All the filtrate of a three-station manifold leaves through this fitting in the housing's rear wall. We build 1,000 manifolds a year, with one fitting in each.

The wall is 1.5 mm thick and has a round hole of 12.4 mm. Both hoses meet the fitting on the hole's axis, square to the wall. Inside is a silicone hose of 6 mm bore. Outside, the customer pushes on a drain hose of 8 mm bore, once, with up to 60 N. The housing overhangs the outside, 14 mm above the axis.

The fitting goes in from the inside, through the housing's open bottom, before either of its hoses is there. A spanner can reach it from both sides.

Three pumps of 1.2 l/min each together send up to 60 ml/s of water through it. It is flushed with disinfectant and stands over a wet bench.

This is a through-wall joint between a 6 mm and an 8 mm hose, carrying up to 60 ml/s. I turn it from 17 mm hexagon bar in 316, since it is often wet, and passivate it.

A 4 mm length of the bar's hexagon is left as it is. It bears on the wall's inside and gives a spanner its hold. The M12 x 1 shank passes the 12.4 mm hole and is 10 mm long, enough for the wall and a 6 mm nut outside. That nut takes the push when the drain hose goes on. A 2 mm relief beside the hexagon lets the thread run out, so that the hexagon seats flat.

The outer barb is 18 mm long and has a 9.6 mm crest, which stretches the 8 mm hose by 20%. The inner one has a 7.2 mm crest for the 6 mm hose.

One 4 mm bore runs right through: 60,000 mm³/s / 12.6 mm² = 4.8 m/s. At that speed it costs about 0.2 bar, which diaphragm pumps can push. It leaves a 1 mm wall at the smaller barb's root.

The model, in FreeCAD:

```python
"""Drain barb."""

import math

import FreeCAD as App
import Part
from FreeCAD import Vector

HOSE_BORE = 6
BARB_L = 14
BARB_BORE = 4
DRAIN_HOSE = 8
DRAIN_THREAD = 12
DRAIN_RELIEF = 2
DRAIN_AF = 17
DRAIN_HEX = 4
DRAIN_TAIL = 10
DRAIN_BARB = 18


def profile(points):
    """The half section of a round piece, from (diameter, z) points."""
    corners = [Vector(d / 2, 0, z) for d, z in points]
    return Part.Face(Part.makePolygon(corners + corners[:1]))


def barb(z, way, hose=HOSE_BORE, length=BARB_L):
    """Profile points of a hose barb, from its root at z to its tip."""
    return [(d, z + way * s) for d, s in ((hose, 0), (hose, length - 5), (hose * 1.2, length - 5), (hose * 1.2, length - 4.5), (hose - 0.4, length))]


bottom = -DRAIN_HEX - BARB_L
end = DRAIN_TAIL + DRAIN_BARB
body = profile([(0, bottom), *barb(-DRAIN_HEX, -1)[::-1], (DRAIN_THREAD, -DRAIN_HEX), (DRAIN_THREAD, DRAIN_TAIL - 0.7),
                (DRAIN_THREAD - 1.4, DRAIN_TAIL), *barb(DRAIN_TAIL, 1, DRAIN_HOSE, DRAIN_BARB), (0, end)])  # for 8 mm hose
body = body.revolve(Vector(0, 0, 0), Vector(0, 0, 1), 360)

corner = DRAIN_AF / 2 / math.cos(math.radians(30))
hexagon = Part.makePolygon([Vector(corner * math.cos(math.radians(60 * i)), corner * math.sin(math.radians(60 * i)), -DRAIN_HEX)
                            for i in range(6)] + [Vector(corner, 0, -DRAIN_HEX)])
body = body.fuse(Part.Face(hexagon).extrude(Vector(0, 0, DRAIN_HEX))).removeSplitter()
body = body.cut(Part.makeCylinder(BARB_BORE / 2, end - bottom, Vector(0, 0, bottom)))

relief = Part.makeCylinder(DRAIN_THREAD / 2, DRAIN_RELIEF).cut(Part.makeCylinder((DRAIN_THREAD - 1.5) / 2, DRAIN_RELIEF))
body = body.cut(relief)  # thread relief

result = body.removeSplitter()
Part.show(result)
```
